A mains contact for a vehicle charging inlet, joining the connector's sprung socket to a wire. Datum: z 0 is the floor that stops the pin when it is pulled forwards.
- Contact diameter 6 mm, through a 6.2 mm hole and an O-ring of 6 mm bore.
- The finished pin ends at z 28.5. Its last 4 mm are an insulating nylon tip, moulded on, that must not pull off.
- Behind the floor is a pocket 9.4 mm across. A sleeve closes it at z -2.25; its bore is 6.0 mm there, widening to 6.3 at z -15.5.
- Wire: 6 mm² stranded copper, crimped, with a way to see that it is fully in. The joint stays inside the sleeve.
- 32 A continuous; 100 N either way along the axis.
- Damp air, -30 to +50 °C. Two per inlet: 40,000 a year.

Everything here is round, so the pin is turned from bar. Brass C260 is ductile enough to crimp, and silver plating keeps contact resistance low. The shaft carries 32 / 28.3 = 1.1 A/mm².

A collar 9 mm across and 2 mm thick sits in the pocket with 0.25 mm of end play. Pushed back, it bears on about 35 mm² of sleeve, so 100 N gives 3 MPa.

The tail is 5.4 mm across, which clears the sleeve, and 12 mm long, ending at z -14. Its 3.6 mm bore takes the strands for 10 mm. A 1 mm sight hole near the bottom shows them. Even there some 11.8 mm² of brass remains, or 2.7 A/mm².

At the front, metal stops at full diameter at z 24.5. A 2.4 mm neck follows, then a 3 mm stub. Nylon flows into the neck and locks the tip on.

The part in build123d (millimetres):

```python
"""Live pin."""

from build123d import *

POWER_PIN = 6
PIN_TIP_Z = -4
SEAT_Z = -32.5
COLLAR_T = 2
TAIL_L = 12
POWER_COLLAR, POWER_TAIL, POWER_CUP, POWER_CUP_L = 9, 5.4, 3.6, 10
SIGHT_D, SIGHT_UP, EDGE = 1, 1.5, 0.2
TIP_L = 4
STUB_NECK = 2.4
STUB_NECK_L = 1.5
STUB_D = 3
STUB_L = 2.5
PIN_L = PIN_TIP_Z - SEAT_Z
UP = (Align.CENTER, Align.CENTER, Align.MIN)


def profile(*corners):
    """A section in the XZ plane from corners (r, z), or (r, z, radius) where rounded."""
    with BuildSketch(Plane.XZ, mode=Mode.PRIVATE) as s:
        Polygon(*[c[:2] for c in corners], align=None)
        for c in corners:
            if len(c) == 3:
                fillet(s.vertices().sort_by_distance((*c[:2], 0))[0], c[2])
    return s.sketch


def pin(nose, d, collar, tail, cup, cup_l):
    """Shaft, collar and crimp barrel with its sight hole; z = 0 is the collar's front."""
    end = -COLLAR_T - TAIL_L
    with BuildPart() as p:
        revolve(profile(*nose, (d / 2, 0), (collar / 2, 0), (collar / 2, -COLLAR_T), (tail / 2, -COLLAR_T), (tail / 2, end + EDGE),
                        (tail / 2 - EDGE, end), (cup / 2, end), (cup / 2, end + cup_l), (0, end + cup_l + 0.3 * cup)))
        with Locations(Plane.YZ * Pos(0, end + cup_l - SIGHT_UP)):
            Cylinder(SIGHT_D / 2, tail, align=UP, mode=Mode.SUBTRACT)
    return p.part


POWER_SIZES = (POWER_PIN, POWER_COLLAR, POWER_TAIL, POWER_CUP, POWER_CUP_L)

z = PIN_L - TIP_L

result = pin([(0, z + STUB_L), (STUB_D / 2, z + STUB_L), (STUB_D / 2, z + STUB_NECK_L), (STUB_NECK / 2, z + STUB_NECK_L),
            (STUB_NECK / 2, z), (POWER_PIN / 2, z)], *POWER_SIZES)
```
